A small yoke slides up and down by 3.75 mm in a wafer aligner's grip drive. One guide pin, close-fitting, already locates it. Your pin stands 38 mm away and must only keep the yoke from turning; it must not fight the first pin if the two are slightly out of pitch or out of parallel.

Heights count from the top of the base plate, which is 10 mm thick and has a 4.98 mm hole for the pin. The yoke's polymer bush has a 6.00 mm bore and spans 32 to 42 mm at the bottom of its travel. A coil spring with a 6.8 mm bore stands on the base round the pin. Rotating parts pass overhead at 54.5 mm.

If the drive jams, the pin may see 25 N sideways anywhere along the bush's travel. Clean air, little or no grease. 300 a year.

What matters here is the play. I make the shank 5.7 mm in a 6.00 mm bore: the pins may then be 0.15 mm out of pitch either way before this one binds. The yoke can turn by only about 0.15/38 rad, or 0.2°.

The pin is turned from 303 stainless bar, which does not rust under a thin film of grease. Shank and foot are ground, the one to run in polymer and the other to press in. The 5 mm foot is 9.5 mm long, so it stays inside the plate, and the step up to the shank stops it at the right depth. The step also fits inside the spring.

At the top of its travel the bush ends at 45.75 mm. A height of 50 keeps the pin through it and 4.5 mm below the rotating parts. In a jam the foot sees 25 x 45.75 = 1,140 N mm, or 93 MPa on 5 mm, well within 303's yield. A chamfer at each end eases assembly.

The part in FreeCAD (millimetres):

```python
"""Relieved yoke pin."""

import FreeCAD as App
import Part
from FreeCAD import Vector

EDGE, CHAMFER = 0.3, 0.5
YOKE_BUSH = (6, 8, 10)
YOKE_RELIEF = 0.3
YOKE_PIN_H, YOKE_PIN_FOOT = 50, (5, 9.5)


def turned(points):
    """A solid turned about Z from corners (radius, height)."""
    corners = [Vector(r, 0, z) for r, z in points]
    profile = Part.Face(Part.makePolygon(corners + corners[:1]))
    return profile.revolve(Vector(0, 0, 0), Vector(0, 0, 1), 360)


play = YOKE_RELIEF

shank, foot, end = (YOKE_BUSH[0] - play) / 2, YOKE_PIN_FOOT[0] / 2, -YOKE_PIN_FOOT[1]
result = turned([(0, end), (foot - EDGE, end), (foot, end + 2 * CHAMFER), (foot, 0), (shank, 0),
                 (shank, YOKE_PIN_H - 2 * CHAMFER), (shank - CHAMFER, YOKE_PIN_H), (0, YOKE_PIN_H)])

Part.show(result)
```
